Each arm carries one motor of a racing quadcopter, and 2,000 are needed a year, all alike so that dealers stock one spare. Measured from the motor's axis, two M3 screws clamp the root at 71 and 82 mm, the clamp's edge is at 66 mm, board corners stand at 87 mm, 2.5 mm off the arm's line, and at 81 mm, 6.7 mm off it, and the root shares a 15 mm high bay with two 5 mm packing pieces. The motor has a bell up to 30 mm across, a shaft clip up to 7 mm and M3 screws on a 16 x 19 mm cross set at 45 degrees to the arm; it pulls with 17 N, and a 100 N knock from above or below must leave no lasting bend.

The bay leaves exactly 5 mm for the root, so the arm is routed from 5 mm 7075-T6 plate, along its rolling direction. The shank is 9 mm wide. A pocket from below leaves a 1.2 mm skin and takes out about 3.4 g; its walls thicken toward the root, where the moment grows.

The pocket's root end, 62 mm from the motor, is the weakest section, with a second moment of 59 mm⁴. Thrust gives 52 MPa there and the 100 N knock 308 MPa, against a yield of about 500.

Radial slots take both pitches of the motor's cross, and an 8 mm hole clears the clip. The tip runs on to 21.6 mm as a guard, 6.6 mm past the largest bell, with a window to lighten it. The outline is symmetrical about its length, so one arm fits all four corners.

CAD program (FreeCAD, mm):

```python
"""Arm."""

import FreeCAD as App
import Part
from FreeCAD import Vector
from math import acos, degrees, sin, tan

ARM_T = 5
M3_HOLE = 3.2
LEAD_IN = 0.3  # chamfer on the mouths and edges that meet in assembly
MOTOR_PATTERN = (16, 19)  # four M3 on the 16 x 19 cross of 22xx to 25xx motors
MOTOR_HOLE, MOTOR_SLOT_W, MOTOR_SLOT_ANGLE = 8, 3.1, 45
ARM_W, ROOT_OUTER, ROOT_PITCH, ROOT_END, ROOT_R = 9, 71, 11, 4.5, 4  # the roots' round ends leave room for the boards' corners
ROOT_HOLES = (-ROOT_OUTER, -ROOT_OUTER - ROOT_PITCH)
ROOT_LIGHTENING_D = 4.6  # between the root screws, through arms and spacers
ARM_PAD = [(-14.5, ARM_W / 2, 8), (-7.5, 13.5, 4.3), (0.8, 6.7, 4), (6.2, 11, 3.7), (21.6, 2.8, 2)]
GUARD_WINDOW = [(9.8, -4.8, 1.8), (22.8, 0, 1.5), (9.8, 4.8, 1.8)]
ARM_POCKET, ARM_SKIN = ((-12, 0, 3.3), (-62, 0, 2.5)), 1.2  # the pocket's two round ends; its walls thicken toward the root


def outline(corners):
    """A face through corners (x, y, radius)."""
    points = [Vector(x, y, 0) for x, y, r in corners]
    arcs = []
    for i, (x, y, r) in enumerate(corners):
        corner = points[i]
        back = (points[i - 1] - corner).normalize()
        ahead = (points[(i + 1) % len(points)] - corner).normalize()
        half_angle = back.getAngle(ahead) / 2
        reach = r / tan(half_angle)
        middle = corner + (back + ahead).normalize() * (r / sin(half_angle) - r)
        arcs.append((corner + back * reach, middle, corner + ahead * reach))
    edges = []
    for i, arc in enumerate(arcs):
        edges.append(Part.LineSegment(arcs[i - 1][2], arc[0]).toShape())
        edges.append(Part.Arc(*arc).toShape())
    return Part.Face(Part.Wire(edges))


def teardrop(start, end):
    """A face between two round ends, each (x, y, radius), with straight flanks tangent to both."""
    way = Vector(end[0], end[1], 0) - Vector(start[0], start[1], 0)
    flank = degrees(acos((start[2] - end[2]) / way.Length))

    def rim(at, angle):
        turned = App.Rotation(Vector(0, 0, 1), angle).multVec(way)
        return Vector(at[0], at[1], 0) + turned * (at[2] / way.Length)

    return Part.Face(Part.Wire([
        Part.Arc(rim(start, flank), rim(start, 180), rim(start, -flank)).toShape(),
        Part.LineSegment(rim(start, -flank), rim(end, -flank)).toShape(),
        Part.Arc(rim(end, -flank), rim(end, 0), rim(end, flank)).toShape(),
        Part.LineSegment(rim(end, flank), rim(start, flank)).toShape(),
    ]))


def motor_slots(angles):
    """Radial slots that take both pitches of the motor pattern."""
    near, far = [pitch / 2 for pitch in MOTOR_PATTERN]
    slot = teardrop((near, 0, MOTOR_SLOT_W / 2), (far, 0, MOTOR_SLOT_W / 2))
    return [slot.rotated(Vector(0, 0, 0), Vector(0, 0, 1), a) for a in angles]


ALL_SLOTS = [MOTOR_SLOT_ANGLE + 90 * k for k in range(4)]

half = [(ROOT_HOLES[1] - ROOT_END, ARM_W / 2, ROOT_R), *ARM_PAD]
arm = outline(half + [(x, -y, r) for x, y, r in reversed(half)]).extrude(Vector(0, 0, ARM_T))

cuts = [face.extrude(Vector(0, 0, ARM_T)) for face in [outline(GUARD_WINDOW), *motor_slots(ALL_SLOTS)]]
cuts.append(Part.makeCylinder(MOTOR_HOLE / 2, ARM_T))
for x in ROOT_HOLES:
    cuts.append(Part.makeCylinder(M3_HOLE / 2, ARM_T, Vector(x, 0, 0)))
    cuts.append(Part.makeCone(M3_HOLE / 2, M3_HOLE / 2 + LEAD_IN, LEAD_IN, Vector(x, 0, ARM_T - LEAD_IN)))
cuts.append(Part.makeCylinder(ROOT_LIGHTENING_D / 2, ARM_T, Vector(sum(ROOT_HOLES) / 2, 0, 0)))
cuts.append(teardrop(*ARM_POCKET).extrude(Vector(0, 0, ARM_T - ARM_SKIN)))

result = arm.cut(cuts).removeSplitter()
Part.show(result)
```
